- Joins the foot of a coil-over damper to a rover's lower suspension arm.
- Datum: the centre of the damper's lower eye. The eye has a 10 mm bore, is 25.4 mm wide and 28 mm across. The damper's 40 mm tube begins 28 mm from the centre.
- The arm offers two steel edges, each 5 mm thick and 24 mm apart from middle to middle, 20 mm below the datum. They run 17° askew to the eye's axis.
- The damper leans 24° to 35° from square to those edges as the wheel moves.
- A stone under the wheel sends 5.6 kN through the damper.
- Eight a year, exposed to sand and splashes.

A U-channel has the right shape: a base to weld to the two edges and two sides to hold the bolt. Channel isn't stocked in this size, so this is milled from solid S355: 40 mm long, 34 mm wide, 40 mm high and 4 mm thick.

The sides stand 26 mm apart and leave the eye 0.3 mm each way. With the hole 20 mm above the base's underside, the 28 mm eye turns 2 mm clear of the base. The bolt presses on two 4 mm walls: 5,600 / (2 x 4 x 10) = 70 MPa.

The hole is 10.2 mm and is reamed through both sides after welding, so the bolt goes in straight.

The length is limited by the damper's tube. At 35° of lean, a top corner of the side reaches 20 x (cos 35° + sin 35°) = 27.85 mm along the damper, and the tube begins at 28. That is tight, so each one is tried at full droop and the corner filed if it touches.

The model, in OpenSCAD:

```openscad
// Damper clevis. The base's underside is y = 0 and the sides rise toward +y; the datum, the eye's centre, is at (0, 20, 0), with the eye's axis along x.

$fn = 96;
eps = 0.01;

DAMPER_HOLE = 10.2;
CLEVIS_L = 40;
CLEVIS_W = 34;
CLEVIS_H = 40;
CLEVIS_WALL = 4;
CLEVIS_PIN = 20;

module clevis() {
    difference() {
        linear_extrude(CLEVIS_L, center = true)
            difference() {
                translate([-CLEVIS_W / 2, 0])
                    square([CLEVIS_W, CLEVIS_H]);
                translate([-CLEVIS_W / 2 + CLEVIS_WALL, CLEVIS_WALL])
                    square([CLEVIS_W - 2 * CLEVIS_WALL, CLEVIS_H]);
            }
        translate([0, CLEVIS_PIN, 0])
            rotate([0, 90, 0])
                cylinder(d = DAMPER_HOLE, h = CLEVIS_W + 2 * eps, center = true);
    }
}

clevis();
```
